A robot cabinet's switchgear is built up on this panel at the bench and then lifted in. Heights are from the floor, y from the cabinet's middle. Fixed M6 threads wait at y ±80, heights 230, 500 and 770, and at y ±546, 27 mm above and below each of these heights. The panel carries M5 fixings for two mounting rails (y 175 and 541, heights 400 and 680), a 13 kg controller 260 mm deep (y −500 and −200, heights 205 and 705), an air unit (y 300 and 450, height 240) and an earth terminal (y 215, height 300). Inside there are 1186 mm of length, heights from 142 to 865, and 88 mm behind. It stays dry. 48 a year.

Since the cabinet keeps it dry, the panel needs no stainless steel. Galvanised DX51D is cheaper, conducts for the earth terminal and needs no paint. It is laser-cut and folded from 3 mm sheet. Left as cut, its edges would be sharp, and hands grip them when the panel is built up and lifted in. It is too large to be tumbled, so they are broken by 0.3 mm all round.

At 1140 × 660 mm it covers every fixing and leaves 23 mm at each end for lifting it in. Its upper and lower edges are folded back 25 mm. They stiffen the long spans between the middle threads and those at the ends, 466 mm, and stay well inside the 88 mm behind.

Eighteen 6.6 mm holes take the M6 screws. For the devices, 3 mm of sheet would hold under four turns of M5, so eleven 6.4 mm holes are drilled for clinch nuts, and each device goes on from the front.

The controller's weight acts 130 mm out: 128 N × 0.13 m over 500 mm between its screws pulls with only 33 N at the top.

The model, in FreeCAD:

```python
"""Backplate."""

import FreeCAD as App
import Part
from FreeCAD import Vector

CLEAR = {3: 3.4, 4: 4.5, 5: 5.5, 6: 6.6, 8: 9, 10: 11, 12: 13.5}
EDGE_BREAK = 0.3  # on the cut edges that a hand meets, where a piece is too large to be tumbled


class SMALL_TUBE:
    w = 30


class NUT_STRIP:
    """Gives thin sheet two M6 threads."""
    w = 18
    bolts = (-27, 27)


class BACKPLATE:
    length = 1140
    bottom = 170
    top = 830
    t = 3
    fold = 25
    rails = (400, 680)
    rail = (163, 553)
    uprights = 570
    bars = (230, 500, 770)
    bolts = (-80, 80)
    ends = uprights - (SMALL_TUBE.w + NUT_STRIP.w) / 2


def corners(x, y):
    return [(-x, -y), (x, -y), (x, y), (-x, y)]


def rounded_block(inset, radius):
    """The block within the folded sheet's outside, less an inset, with its two long upper edges rounded."""
    block = Part.makeBox(
        BACKPLATE.top - BACKPLATE.bottom - 2 * inset,
        BACKPLATE.length,
        BACKPLATE.fold - inset,
        Vector(BACKPLATE.bottom + inset, -BACKPLATE.length / 2, -BACKPLATE.fold),
    )
    bends = [e for e in block.Edges
             if abs(e.CenterOfMass.y) < 1e-6 and abs(e.CenterOfMass.z + inset) < 1e-6]
    return block.makeFillet(radius, bends)


def folded(radius):
    """The folded sheet with broken edges, from its inner bend radius."""
    t = BACKPLATE.t
    sheet = rounded_block(0, radius + t).cut(rounded_block(t, radius))
    rim = [e for e in sheet.Edges
           if abs(e.Length - t) > 1e-6
           and (abs(abs(e.CenterOfMass.y) - BACKPLATE.length / 2) < 1e-6
                or abs(e.CenterOfMass.z + BACKPLATE.fold) < 1e-6)]
    return sheet.makeChamfer(EDGE_BREAK, rim)


def bores(points, d):
    """Cutters for round holes through the sheet."""
    return [Part.makeCylinder(d / 2, BACKPLATE.t + 2, Vector(x, y, -BACKPLATE.t - 1)) for x, y in points]


BACKPLATE_BOLTS = [(y, z) for y in BACKPLATE.bolts for z in BACKPLATE.bars] + [(side * BACKPLATE.ends, z + up) for side in (-1, 1) for z in BACKPLATE.bars for up in NUT_STRIP.bolts]
RAIL_BOLTS = [(y, z) for z in BACKPLATE.rails for y in (BACKPLATE.rail[0] + 12, BACKPLATE.rail[1] - 12)]


class CONTROLLER:
    y = -350
    z = 455
    bolts = (150, 250)


CONTROLLER_BOLTS, AIR_BOLTS, EARTH_BOLT = [(CONTROLLER.y + y, CONTROLLER.z + z) for y, z in corners(*CONTROLLER.bolts)], [(300, 240), (450, 240)], (215, 300)


class CLINCH:
    hole = 6.4


CLINCH_POINTS = RAIL_BOLTS + CONTROLLER_BOLTS + AIR_BOLTS + [EARTH_BOLT]


def make_backplate():
    """Its upper and lower edges are folded back; it is screwed to three bars between the frame posts, and to an upright at each end.
    Its own x is the height from the floor, its own y runs opposite to the cabinet's y, and its front lies on z = 0."""
    plate = folded(3)
    holes = bores([(z, -y) for y, z in BACKPLATE_BOLTS], CLEAR[6])
    holes += bores([(z, -y) for y, z in CLINCH_POINTS], CLINCH.hole)
    return plate.cut(holes)


result = make_backplate()
Part.show(result)
```
